Under the flat, painted ABS underside of a toilet bowl hangs a square waste tray that staff draw out to the front, and three of these supports carry it, one at each side and one at the rear, so six are needed a year. The tray measures 260 mm over its lip, which is 2 mm thick and 10 mm wide and whose top should run about 1 mm below the bowl; the tray's body is 240 mm wide at the top. Full, it weighs about 2.5 kg and may hang on the two side supports alone, wet with waste and cleaning agents, and no screw may pierce the bowl.

With no screws allowed, the rail is cemented to the bowl. ABS is the natural choice, since the same solvent cement bonds both, once the bowl's paint is sanded off where the foot sits. Printing suits six a year. Solid filling leaves only fine gaps between the printed tracks, and a coat of the same cement, brushed over the faces that stay bare, closes them to waste water.

The section is a step. A 12 mm wide foot, 150 mm long, gives 1,800 mm2 of bond. Below it a ledge reaches 8 mm inward, under the tray's lip, with a 3 mm gap to the bowl, so the 2 mm lip slides with 1 mm of play. Set 0.5 mm outside the lip, the ledge ends 2.5 mm short of the tray's body and still reaches under 7.5 mm of lip.

The ledge is 6 mm thick. Half the tray's weight at its tip gives 12.5 N x 8 mm / (150 x 6² / 6) = 0.1 MPa. The ledge's top edge is chamfered 2 mm at both ends, so on the side rails the lip rides up instead of catching. On the rear rail the lip comes in across the ledge's long inner edge, which if left square could stop the tray 7.5 mm short of home. That edge has the same 2 mm chamfer along its whole length; 5.5 mm of lip still lies on the flat. The rail prints with the ledge down, which needs no supports.

CAD program (build123d, mm):

```python
"""Sump rail. Its foot is cemented under the bowl at z = 0; the tray's lip lies on its ledge, toward -x."""

import math
from build123d import *

LEDGE_L, LEDGE_W, LEDGE_REACH, LEDGE_DROP, LEDGE_T = 150, 12, 8, 3, 6  # length, foot's width, ledge's reach, gap above the ledge, ledge's thickness
X = Vector(1, 0, 0)
Y = Vector(0, 1, 0)


def both(half):
    return -half, half


def outline(corners):
    """A face through corners (u, v) or (u, v, radius)."""
    points, ends = [Vector(c[0], c[1]) for c in corners], []
    for k, (point, corner) in enumerate(zip(points, corners)):
        a, b = (points[k - 1] - point).normalized(), (points[(k + 1) % len(points)] - point).normalized()
        r, half = corner[2] if len(corner) > 2 else 0, math.radians(a.get_angle(b)) / 2
        ends.append((point + a * r / math.tan(half), point + (a + b).normalized() * (r / math.sin(half) - r), point + b * r / math.tan(half)) if r else (point,))
    edges = []
    for here, following in zip(ends, ends[1:] + ends[:1]):
        if len(here) == 3:
            edges.append(Edge.make_three_point_arc(*here))
        if (following[0] - here[-1]).length > 1e-6:
            edges.append(Edge.make_line(here[-1], following[0]))
    return Face(Wire(edges))


def prism(way, corners, span, mode=Mode.ADD):
    """Extrudes an outline along X (corners are y, z), Y (x, z) or Z (x, y)."""
    plane = Plane.YZ if way == X else Plane.XZ if way == Y else Plane.XY
    extrude(Pos(way * min(span)) * (plane * outline(corners)), amount=max(span) - min(span), dir=way, mode=mode)


low = -LEDGE_DROP - LEDGE_T
with BuildPart() as rail:
    prism(Y, [(0, 0), (0, -LEDGE_DROP), (-LEDGE_REACH, -LEDGE_DROP), (-LEDGE_REACH, low), (LEDGE_W, low), (LEDGE_W, 0)], both(LEDGE_L / 2))
    chamfer(rail.faces().filter_by(Axis.Z).sort_by(Axis.Z)[1].edges().sort_by(Axis.X)[:3], 2)  # the ledge's top, at its inner edge and both ends, leads the lip in

result = rail.part
```
